The drive of a swinging resin doser needs a round housing that also carries the hopper above it. Datum: swing axis, top of the fixed pedestal.

- The pedestal is 140 mm in diameter and stands still; the housing turns above it without touching and continues its line.
- It rests on a turntable rim, 131.9 mm outside and 126 mm inside, whose top is at height 7.
- Inside is a feed drive whose farthest corner stands at radius 61.9.
- A 24 mm feed tube leaves sideways at height 20.
- On top, at height 90, sit the hopper, 140 mm across and 105 mm high, and a PETG funnel's 131.6 mm collar. The funnel's 127.4 mm spigot reaches 11 mm down and has two 5.6 mm holes at height 84, one above the tube and one opposite. The funnel's foot, 36 x 22 mm, stands 4 mm deep in a recess on top of the feed drive, at height 36 to 40, with 0.3 mm all round. Funnel and hopper must come off with a hand tool.
- Load: 50 N sideways at the hopper.
- Resin dust, wet cloths; 150 a year.

Round inside and out, with one step: this is a lathe part from aluminium tube. Anodising protects it from wiping.

The outside is 140 mm, in line with the pedestal, and the lower end stops 0.5 mm above it. The main bore is 128 mm. It takes the funnel's spigot with 0.3 mm all round and passes the drive's corner by 2.1 mm.

At the bottom the bore opens to 132 mm for 6.5 mm. That shoulder sits on the turntable's rim and centres the housing. The feed tube passes through a 24.5 mm hole and so keeps the housing from turning on the rim.

The 6 mm wall gives the two M5 set screws 6 mm of thread. They reach into the funnel's holes at height 84, so funnel and hopper are held against a sideways knock and come off with one hexagon key.

The rim alone would let the housing tip toward the tube. The funnel's foot prevents that: it bears sideways in the drive's recess, 34 mm above the middle of the rim's seat. 50 N at the hopper's top edge, 191 mm above that seat, puts 50 x 191 / 34 = 281 N on the foot. Over 22 x 4 mm that is 3.2 MPa, which PETG bears easily. The play lets the hopper lean by about 1 degree first.

CAD program (build123d, mm):

```python
"""Doser sleeve: the housing. z = 0 is its lower end, 0.5 above the pedestal's top; x points along the feed tube."""

import math
from collections import namedtuple
from build123d import *

COARSE = {3: 0.5, 4: 0.7, 5: 0.8, 6: 1, 8: 1.25, 12: 1.75}
Bore = namedtuple("Bore", "at along d depth thread pitch ream sink", defaults=(0, 0, False, 0))


def sin(degrees):
    return math.sin(math.radians(degrees))


def cos(degrees):
    return math.cos(math.radians(degrees))


def polar(r, angle, z=0):
    return (r * cos(angle), r * sin(angle), z)


def tapped(at, along, d, length, pitch=None, through=False):
    """A tapped hole: its core goes three pitches past the thread, or two in a through hole."""
    pitch = pitch or COARSE[d]
    run_on = 2.2 * pitch * through
    return Bore(at, along, round((d - pitch) * 20) / 20, length + run_on + 2 * pitch + pitch * (not through), (d, length + run_on), pitch)


def radial(r, angle, z):
    """Mouth and direction of a hole that runs toward the axis."""
    return polar(r, angle, z), polar(-1, angle)


DECK = 408
DOSER_D = 140
DOSER_SEAM = 426
DOSER_TOP = 516
TUBE_Z = 446
TUBE_D = 24
PEDESTAL_FLOOR = 6
BUSH_FLANGE = 3
TABLE_Z = DECK + PEDESTAL_FLOOR + BUSH_FLANGE
TABLE_D = 132
TABLE_RIM = 16
SLEEVE_BORE = 128
SLEEVE_Z = DOSER_SEAM + 0.5
FUNNEL_SCREW_Z = DOSER_TOP - 6
SLEEVE_H, SLEEVE_STEP = DOSER_TOP - SLEEVE_Z, TABLE_Z + TABLE_RIM - SLEEVE_Z
SLEEVE = [(TABLE_D / 2, 0, 0.5), (DOSER_D / 2, 0, 0.5), (DOSER_D / 2, SLEEVE_H, 0.5), (SLEEVE_BORE / 2, SLEEVE_H, 0.5), (SLEEVE_BORE / 2, SLEEVE_STEP), (TABLE_D / 2, SLEEVE_STEP)]
SLEEVE_HOLES = [Bore(*radial(DOSER_D / 2, 0, TUBE_Z - SLEEVE_Z), TUBE_D + 0.5, 10), *(tapped(*radial(DOSER_D / 2, a, FUNNEL_SCREW_Z - SLEEVE_Z), 5, (DOSER_D - SLEEVE_BORE) / 2, through=True) for a in (0, 180))]


def chamfered(points):
    """The outline with each corner that has a third number cut off by it."""
    out = []
    for k, p in enumerate(points):
        here = Vector(p[:2])
        ends = [here + (Vector(q[:2]) - here).normalized() * abs(p[2]) for q in (points[k - 1], points[(k + 1) % len(points)])] if len(p) > 2 else [here]
        out += [(round(e.X, 4), round(e.Y, 4)) for e in ends]
    return out


def section(points, plane=Plane.XZ):
    blends = [p for p in points if len(p) > 2 and p[2] < 0]
    with BuildSketch(plane) as sketch:
        with BuildLine():
            Polyline(*chamfered([p[:2] if p in blends else p for p in points]), close=True)
        make_face()
        for *corner, size in blends:
            fillet(sketch.vertices().sort_by_distance(corner)[0], -size)
    return sketch.sketch


def drill(holes):
    cores, threads, sinks = [], [], []
    for hole in holes:
        plane, lead = Plane(hole.at, z_dir=hole.along), 1 if abs(hole.along[2]) < 0.99 else 0
        cores.append(Solid.make_cylinder(hole.d / 2, hole.depth + lead, plane.offset(-lead)))
        if hole.thread:
            threads.append(Solid.make_cylinder(hole.thread[0] / 2, hole.thread[1] + lead, plane.offset(-lead)))
        if hole.sink:
            sinks.append(Solid.make_cone(hole.sink / 2, 0, hole.sink / 2, plane))
    for cutters in filter(None, (threads, cores, sinks)):
        add(cutters, mode=Mode.SUBTRACT)


profile = SLEEVE
holes = SLEEVE_HOLES

with BuildPart() as part:
    revolve(section(profile), Axis.Z)
    drill(holes)

result = part.part
```
